This small shaft centres a robot's wheel on its drive disc and helps to turn it. Children push it in and pull it out by hand.

Take the end face of the disc's boss as zero, outward positive. The boss has a cross-shaped socket 4.5 mm deep: 4.76 mm across, with slots 1.86 mm wide. The wheel's hub has the same cross-shaped bore from 1.8 to 8.0 mm. Between boss and bore lies a round pocket 7.5 mm across. The wheel's outer edge is at 14.1 mm, and nothing may stand beyond it.

Once the wheel is on, the shaft must not wander along its axis. Worst loads are 3.2 N across the shaft at 4.1 mm, and 0.044 N m of torque. Quantity: 20,000 a year.

Two cross-shaped sockets settle the section: 4.8 mm across with arms of 1.9 mm, which is 0.04 mm over the sockets and takes out the play. Acetal suits this, since it slides in and survives many fittings.

A collar, 6 mm across and 1.7 mm long, starts 4.5 mm from the inner end. It sits in the 1.8 mm gap between boss and hub, so the fitted wheel shuts the axle in without a clip. The whole axle is 15.8 mm long. It fills the hub's bore and ends at 11.3 mm, inside the wheel's edge. Chamfers of 0.5 mm help it into the sockets.

If it carried the wheel alone, the bending moment at the boss would be 3.2 x 4.1 = 13 N mm on a section modulus of about 7.4 mm³, or 1.8 MPa. The torque would add about 5 MPa of shear. Acetal bears both easily.

It is injection moulded, with the mould parted through one pair of arms.

CAD program (build123d, mm):

```python
"""Axle. z = 0 is its inner end and z runs outward, so the end face of the disc's boss lies at z = 4.5."""

from build123d import *

COLLAR_D = 6
COLLAR_L = 1.7
CROSS_D, CROSS_ARM = 4.8, 1.9
AXLE_L = 15.8
DISC_CROSS_L = 4.5
ADD = Mode.ADD
KEEP = Mode.INTERSECT
SIDES = (1, -1)


def across(axis, at):
    return {"X": Plane.YZ.offset(at), "Y": Plane.XZ.offset(-at), "Z": Plane.XY.offset(at)}[axis]


def pull(sketch, axis, a, b, mode):
    return extrude(sketch.sketch, amount=b - a, dir=getattr(Axis, axis).direction, mode=mode)


def rods(axis, a, b, d, *places, mode=ADD):
    with BuildSketch(across(axis, a)) as sketch:
        with Locations(*(places or [(0, 0)])):
            Circle(d / 2)
    return pull(sketch, axis, a, b, mode)


def prism(axis, a, b, corners, rounds=None, mode=ADD):
    """A polygon drawn along the axis; rounds gives the radius at some of its corners, by their number."""
    return pull(outline(axis, a, corners, rounds), axis, a, b, mode)


def outline(axis, at, corners, rounds=None):
    with BuildSketch(Plane.XY) as flat:
        Polygon(*corners, align=None)
        for k, radius in (rounds or {}).items():
            fillet(flat.vertices().sort_by_distance((*corners[k], 0))[0], radius)
    with BuildSketch(across(axis, at)) as sketch:
        add(flat.sketch)
    return sketch


def turned(corners, rounds=None, mode=ADD):
    """A half section of (radius, z), revolved about z."""
    return revolve(outline("Y", 0, corners, rounds).sketch, Axis.Z, mode=mode)


with BuildPart() as axle:
    turned([(0, 0), (CROSS_D / 2 - 0.5, 0), (CROSS_D / 2, 0.5), (CROSS_D / 2, AXLE_L - 0.5), (CROSS_D / 2 - 0.5, AXLE_L), (0, AXLE_L)])
    prism("Z", 0, AXLE_L, [(s * u, s * v) for s in SIDES for u, v in ((CROSS_D, -CROSS_ARM / 2), (CROSS_D, CROSS_ARM / 2), (CROSS_ARM / 2, CROSS_ARM / 2),
          (CROSS_ARM / 2, CROSS_D), (-CROSS_ARM / 2, CROSS_D), (-CROSS_ARM / 2, CROSS_ARM / 2))], mode=KEEP)
    rods("Z", DISC_CROSS_L, DISC_CROSS_L + COLLAR_L, COLLAR_D)  # a collar, shut in between boss and hub

result = axle.part
```
